- Stub shaft at the end of a swinging steel tube; it carries the tube in a greased bronze bush. The tube lifts thin sheet behind a shear's blade.
- Datum: the tube's end face.
- Tube: mild steel, 52.5 mm inside, wall 3.9 mm. A stub closes each end, and the air inside must be able to escape while they are joined.
- Bush: bore 30 mm, from 10.5 to 48.6 mm beyond the tube's end.
- The blade beam passes 94 mm beyond the tube's end.
- Load: 1.2 kN across the axis, mostly from an air cylinder close by.
- Swings through 64° in about 1 s, down and up again for each cut.
- Dust and mill scale.
- 300 a year.

One end has to fill a 52.5 mm tube, the other to turn in a 30 mm bush, and both must share an axis. Turning the two diameters from one bar secures that. S235 welds to the tube without trouble.

The plug is 52.3 mm, 0.2 mm under the tube's bore, and goes 30 mm in, which holds it straight during welding. Another 10 mm of it stands out. The seam lies in the corner between this collar and the tube's end face, away from the bush. The collar's shoulder stops 0.5 mm short of the bush and limits end float.

The journal is 29.9 mm, with 0.1 mm of play for grease, and runs 0.5 mm past the bush. With 1.2 kN at the bush's middle, bending at the shoulder is 1,200 x 19.6 / 2,560 = 9 MPa.

A 12 mm hole right through vents the tube. Without it, hot air would blow through the last seam.

The part in CadQuery (millimetres):

```python
"""Trunnion."""

import cadquery as cq

SUPPORT_D = 60.325
SUPPORT_WALL = 3.9
TRUNNION_D = 30
TRUNNION_PLUG = 30
TRUNNION_COLLAR = 10
PILLOW_T = 38.1

end = TRUNNION_COLLAR + PILLOW_T + 1

result = (
    cq.Workplane("XY", origin=(0, 0, -TRUNNION_PLUG))
    .circle((SUPPORT_D - 2 * SUPPORT_WALL - 0.2) / 2)
    .extrude(TRUNNION_PLUG + TRUNNION_COLLAR)
    .faces(">Z")
    .workplane()
    .circle((TRUNNION_D - 0.1) / 2)
    .extrude(end - TRUNNION_COLLAR)
    .faces("<Z or >Z")
    .edges()
    .chamfer(1.5)
    .faces(">Z")
    .workplane()
    .hole(12)  # vents the tube
)
```
